- Length standard for checking a micrometer's zero at 200 mm, used at the machine; 3,000 needed a year.
- Datum: one end face; distances run along the rod.
- Nipped between two flat measuring faces, 6.5 mm across, with 5 to 15 N. The faces should be covered fully.
- Two plastic hand grips, each 60 mm long with a 7.9 mm bore, are centred at 55.5 and 144.5. Each has an inner ring, 2 mm wide and 7.7 mm in diameter, that must snap into place so that the grip can't creep.
- The ends are touched thousands of times: at least 58 HRC.
- Oil and coolant; wiped clean before use.
- The maker can grind but not lap.

The diameter follows from the faces. At 8 mm, with 0.6 mm chamfers, the flat end is 6.8 mm across and covers a 6.5 mm face. A 6 mm rod would not. Stiffness is ample: 15 N × 200 mm / (210,000 MPa × 50 mm²) shortens it by 0.3 µm.

The rod is turned from 100Cr6 bearing steel, hardened to about 60 HRC, and ground on its diameter and both ends. The chamfers protect the end faces from knocks. Without lapping, the length is held to 0.006 mm, so each rod's true length should be measured.

Two grooves, 3 mm wide and 7.7 mm in diameter, lie at 55.5 and 144.5 mm. The grips' rings drop into them with 1 mm to spare along the rod. At 0.15 mm deep, the grooves hardly weaken it.

The part in OpenSCAD (millimetres):

```openscad
// Setting rod.

$fn = 96;

GAP = 200;
ROD_D = 8;
ROD_CHAMFER = 0.6;
GRIP_L = 60;
GRIP_SPACE = 29;
BEAD_D = 7.7;
ROD_GROOVE_W = 3;
GRIP_PLACES = [for (side = [-1, 1]) GAP / 2 + side * (GRIP_SPACE + GRIP_L) / 2];

eps = 0.01;

module rod() {
    rotate_extrude()
        polygon([
            [0, 0],
            [ROD_D / 2 - ROD_CHAMFER, 0],
            [ROD_D / 2, ROD_CHAMFER],
            [ROD_D / 2, GAP - ROD_CHAMFER],
            [ROD_D / 2 - ROD_CHAMFER, GAP],
            [0, GAP]
        ]);
}

module groove() {
    difference() {
        cylinder(h = ROD_GROOVE_W, r = ROD_D, center = true);
        cylinder(h = ROD_GROOVE_W + 2 * eps, d = BEAD_D, center = true);
    }
}

difference() {
    rod();
    for (z = GRIP_PLACES)
        translate([0, 0, z])
            groove();
}
```
